This is the bone inside the last segment of a powered finger. Datum: the end joint's axis, x toward the fingertip, y toward the back of the finger.

- It swings on a 2 mm pin at (0, 0), between two cheeks whose faces are 4.0 mm apart.
- A pair of links drives it through a second 2 mm pin at (-4.89, 3.82).
- Both pins run in bronze bushes, 3 mm outside and 3.8 mm long, pressed into this part.
- A plastic fingertip slides on from the front and is held by one M2 screw across the finger at (11.5, 0).
- A rubber strip inside that fingertip leaves no room beyond x = 22.
- The pad is pressed with up to 5.5 N at (22, -7.5), which puts about 25 N on the link pin.
- Dry indoor use; 200 a year.

The tip must carry two bushes, swing in a 4.0 mm gap and give a plastic cap something firm to screw to. I make it a flat plate 3.8 mm thick, which leaves 0.1 mm a side and matches the bushes' length. At 25 N a bush sees 25 / (2 × 3.8) = 3.3 MPa, so wear isn't the problem. The thin metal round the link's bush is: a lug of 2.3 mm radius leaves 0.8 mm of wall round a pressed fit. That asks for 7075, milled, with the seats held to size and masked from the anodising. Each seat has a 0.3 mm lead-in on one face, so the bushes start square.

From the joint the plate tapers to a round nose of 2.5 mm radius at x = 20. The taper guides the cap on and keeps clear of the rubber. The cap's screw threads straight into the plate, with about 2 mm of metal round it.

The model, in CadQuery:

```python
"""Finger tip core."""

import math
import cadquery as cq

LEAD = 0.3
BUSH_D = 3
TIP_CORE = 3.8
LUG = 2.3
SHORT_END = (6.2, 142)
TIP_SCREW = (11.5, 0)


def polar(r, degrees):
    return r * math.cos(math.radians(degrees)), r * math.sin(math.radians(degrees))


def band(*wheels):
    """The outline of a belt laid anticlockwise round wheels (x, y, r)."""
    runs = []
    for (x, y, r), (u, v, s) in zip(wheels, wheels[1:] + wheels[:1]):
        lean = math.asin((s - r) / math.hypot(u - x, v - y))
        runs.append(math.degrees(math.atan2(v - y, u - x) - lean) - 90)
    arcs = []
    for (x, y, r), before, after in zip(wheels, runs[-1:] + runs, runs):
        turn = (after - before) % 360
        points = [polar(r, before + turn * part) for part in (0, 0.5, 1)]
        arcs.append([(x + dx, y + dy) for dx, dy in points])
    outline = cq.Workplane("XY").moveTo(*arcs[-1][-1])
    for start, middle, end in arcs:
        outline = outline.lineTo(*start).threePointArc(middle, end)
    return outline.close()


P_SHORT_END = polar(*SHORT_END)

result = (
    band((-5.6, -2.7, 1.7), (17.5, 0, 2.5), (*P_SHORT_END, LUG))
    .extrude(TIP_CORE / 2, both=True)
    .faces(">Z")
    .workplane(origin=(0, 0, 0))
    .pushPoints([(0, 0), P_SHORT_END])
    .hole(BUSH_D)
    .faces("<Z")
    .edges(cq.selectors.RadiusNthSelector(0))
    .chamfer(LEAD)
    .faces(">Z")
    .workplane(origin=(0, 0, 0))
    .pushPoints([TIP_SCREW])
    .hole(2)
)
```
